Behind the flight boards of a small quadcopter, two posts keep the main deck and the top plate 21 mm apart. M2 screws enter from both ends, 5 mm deep below and 5.6 mm above; in a crash the lower one, which also clamps a motor arm, may pull with 350 N. A printed receiver tray slides down over both posts from above. Its slit rings have a hexagonal hole, 4.92 mm across flats with one flat facing forward, and must spring lightly onto the post. Each ring also carries a barb that stands in by 0.45 mm and is 1.4 mm high at the post's surface; it needs something to catch in, centred 13.15 mm above the post's lower end. Yearly need: 400.

The tray's rings ask for a hexagon, and 5 mm across flats spreads them by 0.04 mm on each side. The flats also take a spanner, which holds the post with one flat forward while the screws are tightened. It is turned from 5 mm hexagon bar in 7075-T6, so the flats need no machining.

A groove 1.5 mm wide and 0.5 mm below the flats, centred at 13.15 mm, takes the barb with 0.05 mm to spare above and below. It leaves a round neck of 4 mm. The upper M2 thread is 6.5 mm deep and ends 0.6 mm above the groove. Only the 1.6 mm tapping bore reaches into it, so the neck keeps a 1.2 mm wall.

The 350 N pull shears about 19 mm² of thread at 18 MPa. It closes through the post's lower face and does not load the neck. Both ends are chamfered by 0.2 mm.

The part in FreeCAD (millimetres):

```python
"""Rear post."""

import math

import FreeCAD as App
import Part
from FreeCAD import Vector

PLATE_T = 2
ARM_T = 3
BOTTOM_Z, TOP_Z = 2, 30
ARM_Z = BOTTOM_Z + PLATE_T
MIDDLE_Z = ARM_Z + ARM_T
DECK_Z = MIDDLE_Z + PLATE_T
M2 = 2
HEX_POST_AF, POST_CHAMFER = 5, 0.2
POST_THREAD, POST_BORE, POST_BORE_DEPTH = 6.5, 1.6, 8
REAR_POST_L = TOP_Z - DECK_Z
CATCH_W, CATCH_DEPTH = 1.5, 0.5  # the groove that a barb drops into
TRAY_Z = 20.5
TRAY_RING_T = 3.3
POST_CATCH = TRAY_Z + TRAY_RING_T / 2 - DECK_Z  # height of the rear post's groove


def ring(outside, inside, height, z=0):
    base = Vector(0, 0, z)
    return Part.makeCylinder(outside / 2, height, base).cut(Part.makeCylinder(inside / 2, height, base))


def post(length):
    flat = HEX_POST_AF / 2
    corner = flat / math.cos(math.pi / 6)
    corners = [
        Vector(corner * math.cos(i * math.pi / 3), corner * math.sin(i * math.pi / 3), 0)
        for i in range(6)
    ]
    body = Part.Face(Part.makePolygon(corners + corners[:1])).extrude(Vector(0, 0, length))

    land, rise = flat - POST_CHAMFER, 1
    points = [(0, 0), (land, 0), (land + rise, rise), (land + rise, length - rise), (land, length), (0, length), (0, 0)]
    profile = Part.Face(Part.makePolygon([Vector(x, 0, z) for x, z in points]))
    body = body.common(profile.revolve(Vector(0, 0, 0), Vector(0, 0, 1), 360))

    for z, direction in ((length, Vector(0, 0, -1)), (0, Vector(0, 0, 1))):
        end = Vector(0, 0, z)
        body = body.cut(Part.makeCylinder(POST_BORE / 2, POST_BORE_DEPTH, end, direction))
        body = body.cut(Part.makeCylinder(M2 / 2, POST_THREAD, end, direction))
    return body


part = post(REAR_POST_L)
part = part.cut(ring(2 * HEX_POST_AF, HEX_POST_AF - 2 * CATCH_DEPTH, CATCH_W, POST_CATCH - CATCH_W / 2))

result = part
Part.show(result)
```
